A small gearmotor opens a cargo-box door through an overload clutch, an arm and a link. Design the arm.

Take the motor shaft as the axis, x toward the link pin, and z = 0 on the clutch collar (mm).

- Clutch: brass collar, 18 diameter, with a 10 diameter spigot rising from it. A brass washer, 22 across, presses the arm down with 490 N. The arm must slip between them at 1.3 N m.
- Link pin: shoulder screw with an M3 thread 5 long, at x 40.3. The link's underside runs at z 3.3.
- Magnet: 6 diameter, 8 long, held upright at x 28, its top 0.2 below the arm's. Hall sensors below read it at both ends of the stroke.
- Stroke 100°, dry, indoors.
- Supply: 3,200 a year.

At slip the pin sees 1.3 N m / 0.0403 m = 32 N across the arm. Across the shaft hole the bending stress is only about 5 MPa, so room and thread set the thickness. At 3 mm the arm keeps 0.3 mm from the link and gives the M3 pin six turns of thread.

It is a flat laser-cut piece, so 3,200 a year need no tool. Tumbling removes the burrs that would score the brass clutch faces. Stainless 304 needs no coating, whose wear would change the slip torque, and it is nearly non-magnetic, so it leaves the magnet's field to the sensors.

The 10.2 mm hole turns freely on the spigot. Around it the arm is about 24 mm wide, which covers the collar and the washer. From there it tapers to about 13 mm at the pin. The magnet is glued into a 6.2 mm hole.

CAD program (build123d, mm):

```python
"""Crank. Along x from the motor's shaft."""

import math
from build123d import *

PLATE = 3
CRANK = (-20, 35)
SPIGOT_D = 10
MAGNET_R = 28


def whole(half):
    """The corners of a plan that is symmetric in y."""
    return [*half, *((p[0], -p[1], *p[2:]) for p in half[::-1] if p[1])]


def outline(corners, inset=0):
    """A closed wire through corners (u, v, radius), moved inward by inset."""
    points = [Vector(*c[:2]) for c in corners]
    hand = math.copysign(1, sum(a.cross(b).Z for a, b in zip(points, points[1:] + points[:1])))
    turns = []
    for before, p, after, corner in zip(points[-1:] + points, points, points[1:] + points[:1], corners):
        a, b = (p - before).normalized(), (after - p).normalized()
        angle = math.atan2(a.cross(b).Z, a.dot(b))
        p += Vector(-a.Y - b.Y, a.X + b.X) * (hand * inset / (1 + a.dot(b)))
        radius = max(corner[2] - inset * hand * math.copysign(1, angle), 0.6) if any(corner[2:]) else 0
        reach = radius * math.tan(abs(angle) / 2)
        turns.append((p - a * reach, p + (b - a).normalized() * (radius / math.cos(angle / 2) - radius), p + b * reach) if radius else (p,))
    edges = []
    for turn, following in zip(turns, turns[1:] + turns[:1]):
        if len(turn) > 1:
            edges.append(Edge.make_three_point_arc(*turn))
        edges.append(Edge.make_line(turn[-1], following[0]))
    return Wire(edges)


PZ = Vector(0, 0, 1)
CUT = Mode.SUBTRACT

throw = math.hypot(*CRANK)
with BuildPart() as crank:
    with BuildSketch():
        add(Face(outline(whole([(throw + 6, 5.5, 5), (-11.5, 13.5, 11)]))))
        for x, d in ((0, SPIGOT_D + 0.2), (MAGNET_R, 6.2), (throw, 3)):
            with Locations((x, 0)):
                Circle(d / 2, mode=CUT)
    extrude(amount=PLATE, dir=PZ)

result = crank.part
```
